One end of a drone's tilting lamp bar hangs on a servo, the other on a plain pivot. I need the bearing for the plain end: four an aircraft, 600 a year.

Measure along the tilt axis from the bracket's outer face. The bracket is a hollow box there, 12.5 mm across, with an 8 mm hole through both its walls, each about 3 mm thick. The bar's end face follows 4.5 mm further in. A steel shoulder screw, 4 mm thick and 20 mm long in the shoulder, comes from outside and is screwed into the bar, so it turns with it.

The servo's spigot sits 3.8 mm deep in the bar's far end. To come off, the bar must first shift 4 mm toward your bracket, so whatever fills that gap has to be removable from outside. The bar weighs 0.2 kg, turns through 125 degrees at 60 degrees a second, and meets rain and grit. No one will oil it.

Since the gap must be free before the bar can shift, I make the bearing a loose bush that is pushed in from outside. Acetal runs dry on steel and doesn't swell much in rain. All its faces are round, so it's turned from rod in one set-up.

The shank is 7.92 mm thick for the 8 mm hole. It's 16.8 mm long, passes the bracket and stands 4.3 mm out on the inside, which leaves 0.2 mm to the bar. The bush thus also keeps the bar on its servo. Outside, a flange 11 mm across and 2.8 mm thick stops it.

Just past the bracket, on the bar's side, a groove, 6 mm in diameter and 0.8 mm wide, takes a standard clip. With clip and screw out, the bush slides away.

The bore is 4.1 mm. The whole bush is 19.6 mm long, 0.4 mm less than the screw's shoulder, so tightening the screw never clamps the pivot. At half of 0.2 kg, wear hardly matters.

The part in CadQuery (millimetres):

```python
"""Pivot bush."""

import cadquery as cq

IDLE_T = 12.5
BUSH_D = 8
BUSH_L = 19.6
PIN_D = 4

BUSH_FLANGE_T = BUSH_L - IDLE_T - 4.3
BUSH_PROFILE = [
    (BUSH_D / 2 - 0.4, BUSH_FLANGE_T - BUSH_L),
    (BUSH_D / 2 - 0.04, BUSH_FLANGE_T - BUSH_L + 1),
    (BUSH_D / 2 - 0.04, 0),
    (5.5, 0),
    (5.5, BUSH_FLANGE_T),
]
BUSH_GROOVE_D, BUSH_GROOVE_Z = 6, (-IDLE_T - 0.95, -IDLE_T - 0.15)

bush = (
    cq.Workplane("XZ")
    .polyline([(PIN_D / 2 + 0.05, BUSH_PROFILE[0][1]), *BUSH_PROFILE, (PIN_D / 2 + 0.05, BUSH_FLANGE_T)])
    .close()
    .revolve(360, (0, 0, 0), (0, 1, 0))
)

# DIN 6799 groove
groove = (
    cq.Workplane("XY", origin=(0, 0, BUSH_GROOVE_Z[0]))
    .circle(BUSH_D)
    .circle(BUSH_GROOVE_D / 2)
    .extrude(BUSH_GROOVE_Z[1] - BUSH_GROOVE_Z[0])
)

result = bush.cut(groove)
```
